On the near side of a conveyor's short stand, this part carries the pivot on which the frame tilts; 200 are needed a year. From the pivot's axis, x uphill and y up, the leg is 56 mm wide with its centre line at x 14 and its top at y 22, and two M6 screws pass through it into a cross member at y −35 and −75. A tilting head swings flat against this part's outer face, held by M8 screws at the pivot and at 66 mm from it, 35 degrees uphill from straight down; both reach 9.4 mm past that face, must not touch the leg, and pass on up to 700 N.

The leg can't hold the M8 threads where the pivot needs them, so a plate takes them. It is laser cut from 10 mm mild steel, drilled and tapped in a jig, and powder coated. At 10 thick, the M8 screws get 9.4 of thread, more than one diameter, and still end short of the leg.

The head sweeps over the outer face, so nothing may stand out there. The two M6 holes at x 14 are therefore countersunk for flush screws.

The outline follows the four holes. It reaches 13 downhill of the pivot and 50 uphill, which leaves 12 from the locking hole's centre to the edge, and it ends 12 below the lower M6 screw. Corners are rounded at 5.

The countersinks are on one face only, which makes the plate handed.

The part in CadQuery (millimetres):

```python
"""Leg plate near."""

from math import cos, radians, sin
import cadquery as cq

ANGLE = 35
CLEAR = {5: 5.5, 6: 6.6, 8: 9}
SUNK = 2.24  # a countersunk head, in diameters
PORTS = 20
TILT_R = 66
PIVOT_OFF = 14
LOCK = (TILT_R * sin(radians(ANGLE)), -TILT_R * cos(radians(ANGLE)))
SHORT_CROSS = -55
LEG_PLATE_T = 10

result = (
    cq.Workplane("XY")
    .polyline([(-13, 16), (-13, -60), (2, -87), (28, -87), (50, -62), (50, -30), (30, 16)])
    .close()
    .extrude(LEG_PLATE_T)
    .edges("|Z")
    .fillet(5)
    .faces(">Z")
    .workplane(origin=(0, 0, 0))
    .pushPoints([(0, 0), LOCK])
    .hole(8)
    .faces(">Z")
    .workplane(origin=(0, 0, 0))
    .pushPoints([(PIVOT_OFF, SHORT_CROSS + s * PORTS) for s in (-1, 1)])
    .cskHole(CLEAR[6], SUNK * 6, 90)
)
```
